Two left-hand rear covers are needed a year for an amphibious crawler whose hull floods. The cover closes the space above the track and passes a saddle's clamping force down to the hull. Datum: x forward from the rear axle, y left from the middle, z up from the floor, in mm.

- It stands on a fender deck at z 61, which ends at y 64.
- The saddle sits on it at z 87. M3 screws pass down at x 34.5 and 67.5, y 32.5. The deck has 5.4 mm collars 1.5 high round them; the saddle has 5.8 mm sockets 2 deep.
- A dry tube lies along x, axis z 77.5, 50 across. From x 40 forward its sleeve is 55 across. The cover must stop that sleeve from sliding back.
- A frame stands out to y 30.5 from x 93.3, and a bonnet to y 33 from x 98.
- The front cover begins at x 110.9.
- Water must drain out.

This is a thin box, open below, with a few solid places where force passes through. I print it in PA12, since pillars, collars and rib then come with the shell, and paint it with the seats masked.

The walls are 2 mm. The top slopes down to the rear. Two pillars run from deck to saddle, so the screws squeeze solid nylon and not the shell. Each has a socket below and a collar above, which line up fender, cover and saddle.

A rib runs beside the tube with a 0.3 mm gap. It ends at x = 39.8, just behind the larger sleeve, and so blocks the sleeve's way back. The rib carries on behind the box, where its end is raked.

The inner wall is cut away from x = 92 for the frame and bonnet. A slot 10 mm long and 1 mm high at the foot of the outer wall lets water out.

The part in OpenSCAD (millimetres):

```openscad
// Left rear cover.

$fn = 96;

M3_CLEAR = 3.4;
COLLAR_D = 5.4;  // collar round a screw, which lines up two pieces
COLLAR_H = 1.5;
PLAY = 0.2;  // between printed pieces
LEAD_IN = 0.3;
RIM_Z = 59;
LEDGE_Y = 28.5;  // inner edge of the saddle's pillars, the fenders and the rear covers
BOSS_D = 9;
SIDE_Y = 64;
SKIN = 2;
DECK_Z = RIM_Z + SKIN;
COVER_Z = 87;
SEAM_X = 110.7;
SEAM = 0.7;
eps = 0.01;
REAR_COVER_SIDE = [[-15.5, DECK_Z], [-15.5, 73.5], [36, COVER_Z], [SEAM_X, COVER_Z], [SEAM_X, DECK_Z]];
REAR_COVER_ROOM = [[-13.5, DECK_Z - eps], [-13.5, 72], [36.5, COVER_Z - SKIN], [SEAM_X - SKIN, COVER_Z - SKIN], [SEAM_X - SKIN, DECK_Z - eps]];
TUBE_RIB_X = -41;
TUBE_RIB_Z = 76;
TUBE_RIB_RAKE = 12;
REAR_DRAIN = [47, 57];
DRAIN_H = 1;
BONNET_Y = 33;
TUBE_D = 50;
SLEEVE_X = 83;
SLEEVE_L = 43;
GASKET_GAP = 1.8;
BULKHEAD_T = 8.2;
BULKHEAD_X = SLEEVE_X + GASKET_GAP + BULKHEAD_T;
SADDLE_SCREW_X = [34.5, 67.5];
SADDLE_SCREW_Y = 32.5;
BONNET_GAP_Y = BONNET_Y + PLAY;

rib_y = TUBE_D / 2 + 0.3;
rib_end = SLEEVE_X - SLEEVE_L - PLAY;
notch_x = BULKHEAD_X - 1;

// An outline in y, z, extruded from x0 to x1.
module pad_x(points, x0, x1) {
    translate([x0, 0, 0])
        rotate([90, 0, 90])
            linear_extrude(height = x1 - x0)
                polygon(points);
}

// An outline in x, z, extruded from y0 to y1.
module pad_y(points, y0, y1) {
    translate([0, y1, 0])
        rotate([90, 0, 0])
            linear_extrude(height = y1 - y0)
                polygon(points);
}

module block(x0, x1, y0, y1, z0, z1) {
    translate([x0, y0, z0])
        cube([x1 - x0, y1 - y0, z1 - z0]);
}

// A bore that takes a bush, pin or shaft, with its lead-in.
module seat_bore(d, depth) {
    translate([0, 0, -eps]) {
        cylinder(d = d, h = depth + eps);
        cylinder(r1 = d / 2 + LEAD_IN + eps, r2 = d / 2, h = LEAD_IN + eps);
    }
}

module at_saddle_screws(z) {
    for (x = SADDLE_SCREW_X)
        translate([x, SADDLE_SCREW_Y, z])
            children();
}

module seam_chamfer() {
    translate([SEAM_X, SIDE_Y, DECK_Z - 1])
        linear_extrude(height = COVER_Z - DECK_Z + 2)
            polygon([[-SEAM - eps, eps], [eps, -SEAM - eps], [eps, eps]]);
}

module shell() {
    difference() {
        pad_y(REAR_COVER_SIDE, LEDGE_Y, SIDE_Y);
        seam_chamfer();
        pad_y(REAR_COVER_ROOM, LEDGE_Y + SKIN, SIDE_Y - SKIN);
        block(notch_x, SEAM_X + eps, LEDGE_Y - eps, BONNET_GAP_Y, DECK_Z - eps, COVER_Z + eps);
    }
}

// the rib along the tube; its front end stops the sleeve
module tube_rib() {
    difference() {
        pad_x([
            [rib_y, TUBE_RIB_Z],
            [rib_y, COVER_Z],
            [rib_y + 1.5, COVER_Z],
            [LEDGE_Y + SKIN, TUBE_RIB_Z + 2],
            [LEDGE_Y + SKIN, TUBE_RIB_Z]
        ], TUBE_RIB_X, rib_end);
        pad_y([
            [TUBE_RIB_X, TUBE_RIB_Z + 1],
            [TUBE_RIB_X + TUBE_RIB_RAKE, COVER_Z],
            [TUBE_RIB_X + TUBE_RIB_RAKE, COVER_Z + 1],
            [TUBE_RIB_X - 1, COVER_Z + 1],
            [TUBE_RIB_X - 1, TUBE_RIB_Z + 1]
        ], rib_y - eps, LEDGE_Y + SKIN + eps);
    }
}

module left_rear_cover() {
    difference() {
        union() {
            shell();
            tube_rib();
            for (x = SADDLE_SCREW_X)
                block(x - BOSS_D / 2, x + BOSS_D / 2, LEDGE_Y, SADDLE_SCREW_Y + 4, DECK_Z, COVER_Z);
            at_saddle_screws(COVER_Z - eps)
                cylinder(d = COLLAR_D, h = COLLAR_H + eps);
        }
        at_saddle_screws(DECK_Z)
            seat_bore(COLLAR_D + 2 * PLAY, COLLAR_H + 0.5);
        at_saddle_screws(DECK_Z - eps)
            cylinder(d = M3_CLEAR, h = COVER_Z + COLLAR_H - DECK_Z + 2 * eps);
        block(REAR_DRAIN[0], REAR_DRAIN[1], SIDE_Y - SKIN - eps, SIDE_Y + eps, DECK_Z - eps, DECK_Z + DRAIN_H);
    }
}

left_rear_cover();
```
